We need the closing end of a differential case, which also carries one of its two bearings. Thirty a year, one per robot.

All distances run along the axle from the centre of the bevel gears. The open case ends at 25 mm in a flange 104 mm across, with a 64.6 mm bore and six M6 screws on a 90 mm circle. The side gear's back, 36 mm across, stands at 21.9 mm and must be held there with little play. The bearing is a 6005 (25 x 47 x 12, inner ring 32 across) and occupies 33 to 45 mm. The gearbox wall beside it begins at 33 mm, and nothing on the flange may touch it, screw heads included.

A half shaft with a 16.95 mm journal runs through the middle; the two flats that drive it end at 22.5 mm. In a hard bump it presses its bore with 2.5 kN. Packed in grease.

Everything here is round about one axis, so the cap is turned from C45 and then drilled for its six screws.

The gearbox wall sets the flange. From 25 mm I can use 3 mm of thickness: M6 button heads, 3.3 high, then end at 31.3 and clear the wall by 1.7.

A spigot of 64.54 mm enters the case by 3 mm and centres the cap. Its face, at 22 mm, leaves the side gear 0.1 mm of play. Outside, a 31 mm shoulder stops the bearing at 33 mm without reaching beyond its inner ring. The seat is 25.01 mm, a light press, because this ring turns while the load stands still.

The 17 mm bore runs the full 23 mm of length. The shaft's flats and the chamfer at the outer end take 0.5 mm each, so the half shaft bears on 22 mm with 2,500 / (17 x 22) = 6.7 MPa. It lies partly under the bearing, which takes that load almost directly.

The part in CadQuery (millimetres):

```python
"""Differential cap."""

import cadquery as cq

CLEAR = {3: 3.4, 4: 4.5, 5: 5.5, 6: 6.6, 8: 9, 10: 11}
K5 = 0.01
CAVITY_H = 33
DIFF_BORE = 64.6
DIFF_FLANGE = 104
DIFF_BOLTS = 90
DIFF_INSIDE = 22
DIFF_END = 28
JOURNAL_D = 17


def turned(profile):
    """A profile of (radius, z) revolved about Z."""
    return cq.Workplane("XZ").polyline(profile).close().revolve(360, (0, 0, 0), (0, 1, 0))


DIFF_JOURNAL = [(15.5, DIFF_END), (15.5, CAVITY_H), (12.5 + K5 / 2, CAVITY_H), (12.5 + K5 / 2, CAVITY_H + 11.5), (12, CAVITY_H + 12),
                (JOURNAL_D / 2 + 0.5, CAVITY_H + 12), (JOURNAL_D / 2, CAVITY_H + 11.5), (JOURNAL_D / 2, DIFF_INSIDE)]
DIFF_LID = DIFF_END - 3
DIFF_CAP = [(DIFF_BORE / 2 - 0.5, DIFF_INSIDE), (DIFF_BORE / 2 - 0.03, DIFF_INSIDE + 0.5), (DIFF_BORE / 2 - 0.03, DIFF_LID), (DIFF_FLANGE / 2, DIFF_LID), (DIFF_FLANGE / 2, DIFF_END), *DIFF_JOURNAL]

holes = (
    cq.Workplane("XY")
    .workplane(offset=DIFF_LID)
    .polarArray(DIFF_BOLTS / 2, 30, 360, 6)
    .circle(CLEAR[6] / 2)
    .extrude(3)
)

result = turned(DIFF_CAP).cut(holes)
```
